- Box-shaped head of a toy robot, folded and taped by a child, with a face that leans back 10 to 15° toward the viewer.
- Datum: on the underside, in the middle of its width, 19 in front of the back edge of the body's top; x left, y back, z up, in mm.
- Stands on a flat body top, 72 wide, y −53 to 19, and is visibly wider than it.
- Lifting bar inside: x −15.2 to −12, y −34 to −20, rising to z 74.6 at the top of its stroke.
- Antenna, already fitted to the bar: 0.5 thick at y −10, stem 10 wide, tip 13 wide, centred on x −13.5. It goes out through the top and moves 10. The head is lowered over it.
- Eyes at x ±23, 52.5 up the face: two tabs each, 6 wide, outer faces 26.3 apart.
- Nose: foot 36 up the face; tabs 3 to 11 above it, 14.3 apart at the bottom and 7.3 at the top.
- Dies clear no hole under 3.
- 50,000 a year.

The bar sets the height. At 77 mm the inside of the crown is 1.9 mm above the bar's highest point. Width is 88 mm and depth 96 mm, so the head overhangs the body's top all round.

I fold it from one sheet of 0.5 mm printed card, cut and creased on a steel-rule die. The top is the middle of the sheet. The back, the face with the underside beyond it, and two cheeks fold down from it. Tape flaps 8 mm wide on the cheeks lie inside the neighbouring walls, so no flap shows. The face leans back 11.7°.

A 22 × 32 mm hole in the underside passes both bar and antenna, with at least 3 mm free round the antenna's tip. The slot in the crown is 45 × 22 mm.

Each eye has two slots, 6.1 × 3 mm, the narrowest that the die clears. The nose gets one window for both tabs, since separate slots would nearly meet at the top.

The model, in build123d:

```python
"""Head."""

from math import atan2, cos, degrees, radians, sin, sqrt, tan
from build123d import *

CARD, CREASE, TAPE, FLAP = 0.5, 0.5, 0.05, 8  # thickness, inner radius of a fold, double-sided tape, tape flaps
LAP = CARD + TAPE
SLOT = 3  # the narrowest hole that a steel rule clears
HEAD_HALF = 44
HEAD_H = 77
CHIN_Y, BROW_Y, HEAD_BACK = -64.5, -48.5, 31.5
CROWN_SLOT, CROWN_SLOT_AT = (45, 22), (-11, -4)
THROAT, THROAT_AT = (22, 32), (-12, -23)
FACE_LEAN = degrees(atan2(BROW_Y - CHIN_Y, HEAD_H))
EYE_D, EYE_X, EYE_UP = 25, 23, 52.5  # measured up the face
NOSE_UP = 36
NOSE_H = 16.5
NOSE_HALF = 8.5
NOSE_BRIDGE = 1.2
NOSE_TAB = (3, 11)
TUCK_W = 6


def area(corners):
    return sum(a[0] * b[1] - b[0] * a[1] for a, b in zip(corners, [*corners[1:], corners[0]])) / 2


def inset(corners, amounts):
    """An anticlockwise polygon with each edge moved in by its own amount."""
    ways = [(Vector(b) - Vector(a)).normalized() for a, b in zip(corners, [*corners[1:], corners[0]])]
    moved = []
    for k, corner in enumerate(corners):
        before, after = ways[k - 1], ways[k]
        moved.append(tuple(Vector(corner) + (after * amounts[k - 1] - before * amounts[k]) / before.cross(after).Z)[:2])
    return moved


class Card:
    """A face of a creased card or strip, given by the corners of its outer side. Further faces are folded from its edges."""

    def __init__(self, corners, out, rounds=None, thickness=CARD):
        self.plane = Plane(corners[0], x_dir=Vector(corners[1]) - Vector(corners[0]), z_dir=out)
        self.corners = [self.local(c) for c in corners]
        if area(self.corners) < 0:
            self.corners.reverse()
        self.rounds = [(self.local(c), r) for c, r in (rounds or {}).items()]
        self.thickness, self.setbacks, self.folds = thickness, [0] * len(corners), []

    def local(self, point):
        return tuple(self.plane.to_local_coords(Vector(point)))[:2]

    def edge(self, a, b, corners=None):
        """The number of the edge on which a and b lie, and its two ends."""
        miss = lambda k: sum(abs(area([self.corners[k], self.corners[(k + 1) % len(self.corners)], self.local(p)])) for p in (a, b))
        k = min(range(len(self.corners)), key=lambda k: round(miss(k), 3) * 1e6 + (Vector(self.corners[k]) - Vector(self.local(a))).length)
        corners = corners or self.corners
        return k, *(self.plane.from_local_coords(corners[i % len(corners)]) for i in (k, k + 1))

    def fold(self, *corners, radius=CREASE, rounds=None):
        """A new face whose first two corners lie on an edge of this one."""
        a, b, c = map(Vector, corners[:3])
        k, start, end = self.edge(a, b)
        along = (end - start).normalized()
        onward = along.cross(self.plane.z_dir)
        turned = (c - a - along * (c - a).dot(along)).normalized()
        angle = degrees(atan2(-turned.dot(self.plane.z_dir), turned.dot(onward)))  # positive: away from the outer side
        face = Card(corners, turned.cross(along), rounds, self.thickness)
        self.setbacks[k] = face.setbacks[face.edge(a, b)[0]] = (radius + self.thickness * (angle > 0)) * tan(radians(abs(angle) / 2))
        self.folds.append((face, a, b, angle, radius))
        return face

    def flap(self, a, b, way, width=FLAP, short=(2, 2)):
        """A tape flap with mitred ends, folded toward way from the edge between a and b, less short at each end."""
        a, b, way = Vector(a), Vector(b), Vector(way).normalized() * width
        along = (b - a).normalized()
        a, b = a + along * short[0], b - along * short[1]
        mitre = along * min(width, (b - a).length / 4)
        return self.fold(a, b, b + way - mitre, a + way + mitre)

    def flat_part(self):
        """What stays flat between the folds."""
        with BuildSketch() as flat:
            Polygon(*inset(self.corners, self.setbacks), align=None)
            for corner, radius in self.rounds:
                fillet(flat.vertices().sort_by_distance(corner)[0], radius)
        return self.plane * flat.sketch

    def creases(self):
        """Each fold: the face beyond it, the two ends of the line where it leaves this face, its angle and its inner radius."""
        for face, a, b, angle, radius in self.folds:
            _, start, end = self.edge(a, b, inset(self.corners, self.setbacks))
            along = (end - start).normalized()
            beyond = sorted((p - start).dot(along) for p in face.edge(a, b, inset(face.corners, face.setbacks))[1:])
            yield face, start + along * max(beyond[0], 0), start + along * min(beyond[1], (end - start).length), angle, radius

    def solid(self):
        inward = -self.plane.z_dir
        with BuildPart() as card:
            extrude(self.flat_part(), self.thickness, dir=inward)
            for face, start, end, angle, radius in self.creases():
                section = Face(Wire.make_polygon([start, end, end + inward * self.thickness, start + inward * self.thickness]))
                axis = Axis(start + inward * (radius + self.thickness), end - start) if angle > 0 else Axis(start - inward * radius, start - end)
                revolve(section, axis, abs(angle))
                add(face.solid())
        return card.part


def across(half, a, b):
    """The corners of a face that spans the width between two points (y, z) of a side view."""
    return (-half, *a), (half, *a), (half, *b), (-half, *b)


FACE = Plane((0, CHIN_Y, 0), x_dir=(1, 0, 0), z_dir=(0, -cos(radians(FACE_LEAN)), sin(radians(FACE_LEAN))))
EYE_TAB_Y = sqrt(EYE_D**2 - TUCK_W**2) / 2 + CREASE + CARD


def head_card():
    chin, nape, crown, brow = side_view = [(CHIN_Y, 0), (HEAD_BACK, 0), (HEAD_BACK, HEAD_H), (BROW_Y, HEAD_H)]
    half = HEAD_HALF - CREASE - CARD
    top = Card(across(HEAD_HALF, brow, crown), (0, 0, 1))
    top.fold(*across(half, crown, nape))
    heel = (HEAD_BACK - LAP, 0)
    bottom = top.fold(*across(half, brow, chin)).fold(*across(half, chin, heel))
    bottom.flap((-half, *heel), (half, *heel), (0, 0, 1), short=(FLAP, FLAP))
    for side in (1, -1):
        chin, nape, crown, brow = [(side * HEAD_HALF, *c) for c in inset(side_view, [LAP, LAP, 0, LAP])]
        cheek = top.fold(brow, crown, nape, chin)
        for a, b in (brow, chin), (chin, nape), (nape, crown):
            cheek.flap(a, b, (-side, 0, 0))
    return top


def nose_foot(side, up):
    """A point on the line where a cheek of the nose meets the face."""
    return side * (NOSE_HALF + (NOSE_BRIDGE - NOSE_HALF) * up / NOSE_H), up, 0


with BuildPart() as head:
    add(head_card().solid())
    with Locations((*CROWN_SLOT_AT, HEAD_H)):
        Box(*CROWN_SLOT, 4 * CARD, mode=Mode.SUBTRACT)
    with Locations((*THROAT_AT, 0)):
        Box(*THROAT, 4 * CARD, mode=Mode.SUBTRACT)
    with BuildSketch(FACE):  # slots behind the eye masks and the nose
        with Locations((-EYE_X, EYE_UP), (EYE_X, EYE_UP)):
            with GridLocations(0, 2 * (EYE_TAB_Y + TAPE) - SLOT, 1, 2):
                Rectangle(TUCK_W + 2 * TAPE, SLOT)
        with Locations((0, NOSE_UP)):
            window = [nose_foot(side, up)[:2] for side, up in zip((-1, 1, 1, -1), sorted(2 * NOSE_TAB))]
            Polygon(*inset(window, [-5 * TAPE, -TAPE] * 2), align=None)
    extrude(amount=-CARD, mode=Mode.SUBTRACT)

result = head.part
```
